As a drone touches down, its sprung legs push their feet outward over the ground. If the feet on both sides catch, the shock on the aircraft rises about threefold. Each foot needs a sole that slides.

- The foot is a metal fitting 30 mm long, 17 mm wide and 12.6 mm high, with edges rounded by 5 mm. It stands rolled by 16° about its length, and slides across its length.
- The skid passes through the fitting's centre, 7.2 mm above the fitting's lowest point. Rubber caps on the skid's ends, 14 mm across, must stay off level ground.
- Load: 350 N in a normal landing and 1.3 kN if the feet on both sides are caught.
- Concrete, grit and wet grass, at -20 to 65 °C.
- The sole wears and should cost little; the yearly need is 480.

Without a sole, the rubber caps would clear the ground by only 0.2 mm, and the metal foot would scrape. A cradle that stands 1.6 mm off the fitting raises the caps to 1.8 mm and puts nylon on the ground instead.

PA12 slides on hard ground and takes knocks, and printing makes 480 a year without a mould. The section follows the fitting's underside with a 0.1 mm gap for adhesive and a 1.5 mm wall. It runs the fitting's full 30 mm, to spread the load.

The outer edges are rounded by 6.6 mm. Because the foot stands rolled, it rests on one of these edges, and the round lets it ride over grit as it moves outward. The sides stop 3 mm below the fitting's middle, so the shoe is simply pressed on from below and bonded.

The part in build123d (millimetres):

```python
"""Glide shoe. Cradles the underside of the foot's metal fitting, the tee; its round edges let the foot slide outward as the leg springs. The origin is the tee's centre, and x runs along its length."""

from build123d import *

BOND = 0.1
TEE_L = 30
TEE_H = 12.6
TEE_W = 17
TEE_ROUND = 5
SHOE_T, SHOE_TOP = 1.6, -3  # how far it stands off the tee; height of its top edges from the tee's middle

with BuildPart() as shoe:
    with BuildSketch(Plane.YZ):
        for grow, mode in ((SHOE_T, Mode.ADD), (BOND, Mode.SUBTRACT)):
            RectangleRounded(TEE_W + 2 * grow, TEE_H + 2 * grow, TEE_ROUND + grow, mode=mode)
        with Locations((0, SHOE_TOP)):
            Rectangle(2 * TEE_W, TEE_H, align=(Align.CENTER, Align.MAX), mode=Mode.INTERSECT)
    extrude(amount=TEE_L / 2, both=True)

result = shoe.part
```
